- End stop for a robot's elbow, fixed to the elbow housing. A lug on the upper arm strikes it from either side.
- Datum: the elbow axis (radius) and the machined seat (height 0).
- Seat: radius 112 to 162 mm, 62 mm wide, in cast aluminium. On one side the wrist gearbox begins 3 mm from the seat's outer corner and rises to about 50 mm.
- A reducer flange covers the seat out to radius 122, 20 mm high. Its screw heads reach 30 mm high, out to radius 119. Inside radius 100 the reducer's body rises to 54 mm.
- Lug: radius 103.5 to 121.5, from height 34 upward. It meets flat planes 36 mm to each side of the stop's radial centreline, through 6 mm rubber pads glued to the stop.
- The upper arm sweeps past at height 57 and above.
- Crash load: up to about 170 kN sideways. The stop may then be replaced.
- 1,200 a year.

The lug runs above the reducer's flange, and the only free seat is outside it. So the stop is a hook: a foot from radius 123 to 160, and a nose that reaches in to radius 103 above the screw heads, with 3 mm to spare. The planes at 36 mm less the pads make the hook 60 mm wide. Its top is at 50 mm, under the arm. On the side away from the wrist gearbox, a wing 46 mm high carries the foot on round the flange, 2.5 mm clear of it and 3 mm clear of the lug.

Ductile iron yields before it cracks, which suits a part that takes one hard blow. Sand casting gives the hook, and only the seat and holes are machined.

Five M12 screws clamp it, their heads sunk to 47 mm so that nothing stands in the arm's way. Four dowels take the side load once the clamped joint slips. Even without the wing, and with the holes taken out, the foot sees 170,000 / 1,630 = 104 MPa in shear. The nose, which the lug strikes, sees more at its root: 170,000 / (60 x 17) = 167 MPa, about where ductile iron begins to yield. The fastenings are what calls for the wing. With three screws and two 10 mm dowels in the foot alone, the dowels would see 170,000 / 157 = 1,080 MPa and shear. The blow also lands 42 mm above the seat and tips the block over its far edge, 47, 30 and 13 mm from those screws. That would pull the farthest one with 170 x 42 x 47 / (47² + 30² + 13²) = 102 kN. An M12 of class 12.9 breaks at about 103 kN, and it has side load to carry as well, so the stop could be torn off. The wing takes two more M12 screws, 42 and 80 mm from the centreline, and two 16 x 40 mm dowels, at 62 and 96 mm. The highest pull is then 170 x 42 x 110 / (110² + 72² + 47² + 30² + 13²) = 38 kN. The four dowels see 170,000 / 559 = 304 MPa and press on the aluminium with 170,000 / 940 = 181 MPa, which both can bear in a single crash. The small pair places the stop. The large pair has 0.2 mm of play in it, so that all four go in, and bears once the small pair beds into the aluminium.

The large dowels also bend the wing at its root, with 61 kN each, 23 and 48 mm off the root's middle: 4.3 kN m. The root is 48 mm wide and 46 mm high, and gives way at about 300 x 46 x 48² / 4 = 7.9 kN m. The wing is weaker across the hole of its first screw, which leaves 6 mm of iron on the inside and 20 mm on the outside. There about 720 mm² are pulled and 430 mm² pressed, so it yields once the large dowels carry 300 x (720 - 430) = 87 kN together, short of their 122 kN. In a full crash the wing therefore bends at that hole, and the small pair takes the other 83 kN: 83,000 / 157 = 530 MPa, which hardened dowels bear, and 83,000 / 300 = 277 MPa on the aluminium, into which they bed deeper. The stop stays on, but is then replaced.

The wing holds only if two neighbours suit it. The elbow housing's designer is asked for a seat under the whole wing, with bosses for the two threads and the two large dowels. That seat stands out about 9 mm over the housing's side, and may be 15 mm deep there, to clear the service plate. The pad's designer is asked to end the pad on the wing's side at radius 118; the lug touches it only out to 116.

CAD program (CadQuery, mm):

```python
"""J3 stop."""

from math import radians, tan
import cadquery as cq


def mirrored(half):
    """A pattern and its mirror image, with y turned round."""
    return [*half, *[(x, -y) for x, y in half[::-1]]]


CLEAR = {12: 13.5}
SINK = {12: 20}
PIN_LOOSE = 0.02
REAMER_ROOM = 0.5  # drilled beyond a reamed hole
BLEND = 3  # radius of the hook's inside corner and of its top outer edge
DRILL_POINT = 140
J3_STOP_WIDTH = 60
J3_STOP_SPAN, J3_STOP_LEVELS = (103, 123, 160), (33, 50)  # nose, foot, back; underside of the nose, top
J3_STOP_WING = [(110, 28), (130, 28), (155, 0), (172, 30), (107, 116), (66, 104)]  # carries the foot on round the reducer's flange
J3_STOP_WING_ROUND = 12
J3_STOP_WING_INSIDE, J3_STOP_WING_TOP = 124.5, 46  # radius, level
J3_STOP_HOLES, J3_STOP_PINS = [(135, 0), *mirrored([(148, 17)]), (131, 42), (111, 80)], mirrored([(132, 21)])
J3_STOP_LARGE_PINS = [(122, 62), (97, 96)]  # for dowels of 16 x 40, with play: they only bear in a crash


def blind_holes(points, d, depth, reamed=True):
    """Holes up from the underside, each ending in the drill's point."""
    r = d / 2
    core = round(d - 0.2 * reamed, 1) / 2
    deep = depth + REAMER_ROOM * reamed
    profile = [(0, -1), (r, -1), (r, depth)]
    if reamed:
        profile += [(core, depth), (core, deep)]
    profile.append((0, deep + core / tan(radians(DRILL_POINT / 2))))
    tool = cq.Workplane("XZ").polyline(profile).close().revolve(360, (0, 0), (0, 1)).val()
    return cq.Workplane("XY").pushPoints(points).eachpoint(lambda place: tool.moved(place))


def j3_stop_casting():
    (nose, foot, back), (under, top) = J3_STOP_SPAN, J3_STOP_LEVELS
    wing = (
        cq.Workplane("XY")
        .polyline(J3_STOP_WING)
        .close()
        .extrude(J3_STOP_WING_TOP)
        .edges("|Z")
        .edges(">X or >Y")
        .fillet(J3_STOP_WING_ROUND)
        .cut(cq.Workplane("XY", origin=(0, 0, -1)).circle(J3_STOP_WING_INSIDE).extrude(top + 1))
    )
    hook = (
        cq.Workplane("XZ")
        .polyline([(foot, 0), (back, 0), (back, top), (nose, top), (nose, under), (foot, under)])
        .close()
        .extrude(J3_STOP_WIDTH / 2, both=True)
        .edges("|Y and >X and >Z")
        .fillet(BLEND)
        .edges(cq.selectors.NearestToPointSelector((foot, 0, under)))
        .fillet(BLEND)
    )
    return wing.union(hook)


def make_j3_stop():
    return (
        j3_stop_casting()
        .faces(">Z")
        .workplane(origin=(0, 0, 0))
        .pushPoints(J3_STOP_HOLES)
        .cboreHole(CLEAR[12], SINK[12], 15)
        .cut(blind_holes(J3_STOP_PINS, 10 + PIN_LOOSE, 30 / 2 + 1))
        .cut(blind_holes(J3_STOP_LARGE_PINS, 16.2, 21, reamed=False))
    )


result = make_j3_stop()
```
